Toy shoulder: this piece holds the arm to the body, swings ±20° with it, and lets it be raised sideways by 80°.

Datum: swing axis at the toy's middle plane, distances outwards. Two walls with 9.3 mm bores carry it, at 13 to 14.2 and 28.2 to 29.4. Both split through the axis. Beyond 30.4 there is a 28 mm round opening.

The arm pivots on a 5 mm fore-and-aft peg at 40.5, in a slot 5.9 mm wide and 17.6 mm round. About the peg the room is 6.6 mm wide, between two pads: a 5 x 1.5 mm O-ring on the peg, squeezed to 1.2 mm between the rear pad and this piece's rear face, brakes the arm; the front face lies on the front pad, 8 mm across. A block in the arm, 35° wide and from 5.8 mm radius outwards, must stop it at 0 and 80°. At 0 the block spans 89° to 124° below the outward direction.

At 6.3 to 9.3 a crank grips an 8 mm seat with two sprung 90° teeth, 1 mm deep, front and rear. They must slip at 0.05 N m.

Loads: 90 N along the hanging arm, 21.5° out from vertical; 2 N m on the stop. 200,000 a year, two per toy.

The stop decides the section. Its 2 N m passes through the lug and bends the 9 mm journal at the outer wall: 28 MPa. The pull's 84 N across the axis acts 11.7 mm from that wall's middle: 1 N m, or 14 MPa. Acetal yields at about 65 MPa and carries either, and it slides in the walls' bores and under the crank's teeth without grease.

A 12 mm collar inside the outer wall and a 23 mm disc outside it hold the hub endways once the walls close. From the disc a tab 13 mm wide leads to a round lug, 17 mm across and 5.4 mm thick, bored 5.24 mm for the peg. A blend stiffens the tab's root.

The lug's rim is cut back to 5.3 mm radius over 115°: 80° of travel plus the 35° block. The seat has two vee notches for the crank's teeth.

It is injection moulded and parted through the axis. Pockets from front and rear leave a web of about 2 mm inside, so the thick round sinks and warps less. It stays solid at the crank's seat, 8 mm across, and in the inner wall, 9 mm across, and the tab's flanks are 5 mm thick: these can still sink or hold voids, and need long packing in the mould. Front and rear are alike, so the same piece turned round fits the other shoulder.

The model, in build123d:

```python
"""Shoulder hub. About the shoulders' axis. Its lug carries the arm, collar and disc hold it in the bulkhead, and its notched end takes the crank."""

import math
from build123d import *

X, Y, Z = Vector(1, 0, 0), Vector(0, 1, 0), Vector(0, 0, 1)
FRONT, REAR = -1, 1  # directions along y


def tan(degrees):
    return math.tan(math.radians(degrees))


RIB_DRAFT = 0.6  # degrees, on the end faces of collar, disc and seat
THROUGH = 60  # default depth of along_x and along_y; each call here gives its own
SHOULDER = Vector(40.5, 0, 205)  # where the swing (x) and spread (y) axes cross in the toy; the hub is built with its swing axis at z = 0
SPREAD = 80
BEARING_X = 13
BULKHEAD_X = 28
JOURNAL_D = 9
COLLAR_D = 12
CRANK_X = 6.3
CRANK_T = 3
CLUTCH_D = 8
DETENT = 1
LUG_D, LUG_T, PIVOT_D = 17, 5.4, 5
STOP_R, STOP_FROM, STOP_SWEEP = 5.3, -124, 35  # the arm's stop block runs in a notch of the lug's rim


def rod(at, way, d, length, draft=0.0):
    """A round from a point along a way; a positive draft widens it."""
    plane = Plane(Vector(at), x_dir=Y if abs(way.Y) < 0.9 and abs(way.X) > 0.5 else X, z_dir=way)
    return Solid.make_cone(d / 2, d / 2 + length * tan(draft), length, plane) if draft else Solid.make_cylinder(d / 2, length, plane)


def outline(corners, grow=0.0):
    """A closed wire through corners (u, v) or (u, v, radius), moved outward by grow."""
    points = [Vector(c[0], c[1]) for c in corners]
    turn = math.copysign(1, sum(a.cross(b).Z for a, b in zip(points, points[1:] + points[:1])))
    ways = [(b - a).normalized() for a, b in zip(points, points[1:] + points[:1])]
    moved = [p + (a + b).cross(Z) * (turn * grow / (1 + a.dot(b))) for p, a, b in zip(points, ways[-1:] + ways, ways)]
    runs = []
    for p, a, b, corner in zip(moved, ways[-1:] + ways, ways, corners):
        r = corner[2] if len(corner) > 2 else 0
        back = r * tan(a.get_angle(b) / 2)
        runs.append((p - a * back, p + (b - a).normalized() * (math.hypot(r, back) - r), p + b * back) if r else (p,))
    edges = []
    for run, after in zip(runs, runs[1:] + runs[:1]):
        if len(run) > 1:
            edges.append(Edge.make_three_point_arc(*run))
        edges.append(Edge.make_line(run[-1], after[0]))
    return Wire(edges)


def prism(plane, corners, depth, draft=0.0):
    """An outline on a plane, extruded by depth along its normal (against it, if negative); a positive draft widens it."""
    if not draft:
        return Solid.extrude(Face(plane * outline(corners)), plane.z_dir * depth)
    return Solid.make_loft([plane * outline(corners), plane.offset(depth) * outline(corners, abs(depth) * tan(draft))], ruled=True)


def span(u0, u1, v0, v1, r=0):
    return ((u0, v0, r), (u1, v0, r), (u1, v1, r), (u0, v1, r))


def flipped(corners, hand):
    return tuple((hand * u, *rest) for u, *rest in corners)


def sector(centre, r0, r1, start, end):
    """The four corners of a piece of a ring about a place (x, z)."""
    return tuple((centre.X + r * math.cos(math.radians(a)), centre.Z + r * math.sin(math.radians(a))) for r, a in ((r0, start), (r1, start), (r1, end), (r0, end)))


def at_y(y):
    """The plane (x, z) at that y. Its normal is -y."""
    return Plane.XZ.offset(-y)


def at_x(x):
    """The plane (y, z) at that x."""
    return Plane.YZ.offset(x)


def along_y(corners, y, side, depth=THROUGH, draft=0.0):
    return prism(at_y(y), corners, -side * depth, draft)


def along_x(corners, x, side, depth=THROUGH, draft=0.0):
    return prism(at_x(x), corners, side * depth, draft)


def wedge(at, way, thickness, reach):
    """A slab across the seam y = 0, reach wide each way: both of its faces have draft along y."""
    thin = reach * tan(RIB_DRAFT)
    corners = ((0, 0), (thin, -reach), (thickness - thin, -reach), (thickness, 0), (thickness - thin, reach), (thin, reach))
    return prism(Plane(at, x_dir=way, z_dir=way.cross(Y)).offset(-reach), corners, 2 * reach)


def disc(at, way, d, thickness):
    return rod(at - way, way, d, thickness + 2) & wedge(at, way, thickness, d / 2 + 1)


def arc_slot(plane, centre, radius, start, sweep, width, depth):
    with BuildPart() as slot:
        with BuildSketch(plane):
            with BuildLine(mode=Mode.PRIVATE) as path:
                CenterArc(centre, radius, start, sweep)
            SlotArc(path.edge(), width)
        extrude(amount=depth, dir=plane.z_dir)
    return slot.part


def detents():
    """Two vees that face each other across the clutch's seat."""
    apex, rise = CLUTCH_D / 2 - DETENT, DETENT + 0.5
    return [flipped(((apex, 0), (apex + rise, -rise), (apex + rise, rise)), side) for side in (FRONT, REAR)]


disc_x, centre = BULKHEAD_X + 1.85, Vector(SHOULDER.X, 0, 0)
with BuildPart() as hub:
    with BuildSketch(at_y(LUG_T / 2)):
        with Locations(centre):
            Circle(LUG_D / 2)
        add(Face(outline(span(disc_x + 0.7, SHOULDER.X, -6.5, 6.5))))
        add(Face(outline(sector(centre, 0, 2 * LUG_D, STOP_FROM, STOP_FROM + STOP_SWEEP + SPREAD)[:3])), mode=Mode.SUBTRACT)
        with Locations(centre):
            Circle(STOP_R)
            Circle(PIVOT_D / 2 + 0.12, mode=Mode.SUBTRACT)
    extrude(amount=LUG_T)
    root, blend = disc_x + 1.4, 0.7  # the lug blends into the disc
    add([prism(Plane.XY.offset(-6.4), ((root - 0.3, side), (root + blend, side), (root + blend, side * LUG_T / 2), (root - 0.3, side * (LUG_T / 2 + blend + 0.3))), 12.8) for side in (FRONT, REAR)])
    add([arc_slot(at_y(side * 0.9).offset(0 if side == FRONT else -LUG_T), (centre.X, 0), 6.2, 5, 95, 1.8, LUG_T) for side in (FRONT, REAR)], mode=Mode.SUBTRACT)
    shoulder = CRANK_X + CRANK_T + 0.05
    add([disc(X * disc_x, X, 23, 1.5), disc(X * (BULKHEAD_X - 1.7), X, COLLAR_D, 1.6), rod(X * shoulder, X, JOURNAL_D, disc_x + 0.5 - shoulder)])
    add([rod(X * (CRANK_X + 0.4), X, CLUTCH_D, CRANK_T), rod(X * (CRANK_X + 0.4), -X, CLUTCH_D, 0.5, -35) & wedge(X * CRANK_X, X, 2, CLUTCH_D)])
    add([along_x(vee, shoulder - 0.1, -1, CRANK_T + 1) for vee in detents()], mode=Mode.SUBTRACT)
    for side in (FRONT, REAR):
        add([along_y(span(x0, x1, -half, half, 0.5), side, side, 6, 1) for x0, x1, half in ((shoulder + 0.9, BEARING_X - 0.3, 2.1), (BEARING_X + 1.5, disc_x - 0.15, 1.1), (disc_x + 1.65, SHOULDER.X - STOP_R + 0.3, 1.5))], mode=Mode.SUBTRACT)

result = hub.part
```
